- The sliding half of a propeller shaft in a model 4x4, used at both the front and the rear.
- Datum: the joint's centre at its axle end.
- Joint: it swings in a cup of 4.3 mm bore whose rim stands 1.4 mm past the centre. A 1 mm cross needle, fixed in the cup, runs through a cross barrel 2.15 mm in diameter and 3.5 mm long. The joint must bend 28 degrees.
- Other half: a tube 22 mm long from its own joint centre, bored 3 mm for the last 15 mm. A 1 mm drive pin slides in its slot between 8.6 and 18 mm from that centre.
- Joint centres at ride height: 35.6 mm apart at the front, 29.6 mm at the rear.
- Torque: 0.083 N m in a jam.
- 600 a year.

One length must suit both ends of the car. With the drive pin 19.2 mm from the joint, it sits at 16.4 mm in the tube at the front and at 10.4 mm at the rear. Both lie within the slot, with at least 1.5 mm to spare.

- It is turned from free-cutting steel, then slotted and cross-drilled. A jam puts 83 / 1.82 = 46 MPa in the 2.1 mm neck and an estimated 115 MPa in the slotted ball, so hardening isn't needed.
- The 4.2 mm ball is bored 2.2 mm for the barrel. A 1.2 mm slot lets the needle swing.
- The neck clears the cup's rim up to about 33 degrees.
- The shank is 2.95 mm, to slide in the 3 mm bore. It ends at 20.8 mm, 1.6 mm beyond the pin, and still overlaps the tube by 7 mm at the front.
- The 1.05 mm pin hole leaves room for retaining compound.

CAD program (FreeCAD, mm):

```python
"""Prop plunger."""

import FreeCAD as App
import Part
from FreeCAD import Vector

SHAFT = 3
NEEDLE_HOLE = 1.05
JOINT_BALL_D, JOINT_NECK_D, JOINT_NECK_L, JOINT_SLOT, JOINT_SLOT_DEPTH = 4.2, 2.1, 2.9, 1.2, 1.55
BARREL_D = 2.2
PLUNGER_L, PLUNGER_PIN = 20.8, 19.2


def turned(*corners):
    """Revolves corners (radius, z) about Z."""
    points = [Vector(x, 0, z) for x, z in corners]
    profile = Part.Face(Part.makePolygon(points + points[:1]))
    return profile.revolve(Vector(0, 0, 0), Vector(0, 0, 1), 360)


def joint_ball():
    """A ball on a neck toward +z, bored along x for the barrel and slotted for the pin to swing."""
    ball = Part.makeSphere(JOINT_BALL_D / 2)
    neck = Part.makeCylinder(JOINT_NECK_D / 2, JOINT_NECK_L)
    bore = Part.makeCylinder(BARREL_D / 2, 2 * JOINT_BALL_D, Vector(-JOINT_BALL_D, 0, 0), Vector(1, 0, 0))
    slot = Part.makeBox(JOINT_SLOT, 2 * JOINT_BALL_D, JOINT_BALL_D,
                        Vector(-JOINT_SLOT / 2, -JOINT_BALL_D, JOINT_SLOT_DEPTH - JOINT_BALL_D))
    return ball.fuse(neck).removeSplitter().cut(bore).cut(slot)


r = SHAFT / 2 - 0.025
shaft = turned((0, JOINT_NECK_L), (r, JOINT_NECK_L), (r, PLUNGER_L - 0.3), (r - 0.3, PLUNGER_L), (0, PLUNGER_L))
pin_hole = Part.makeCylinder(NEEDLE_HOLE / 2, 2 * SHAFT, Vector(0, SHAFT, PLUNGER_PIN), Vector(0, -1, 0))
plunger = joint_ball().fuse(shaft).removeSplitter().cut(pin_hole)

result = plunger
Part.show(result)
```
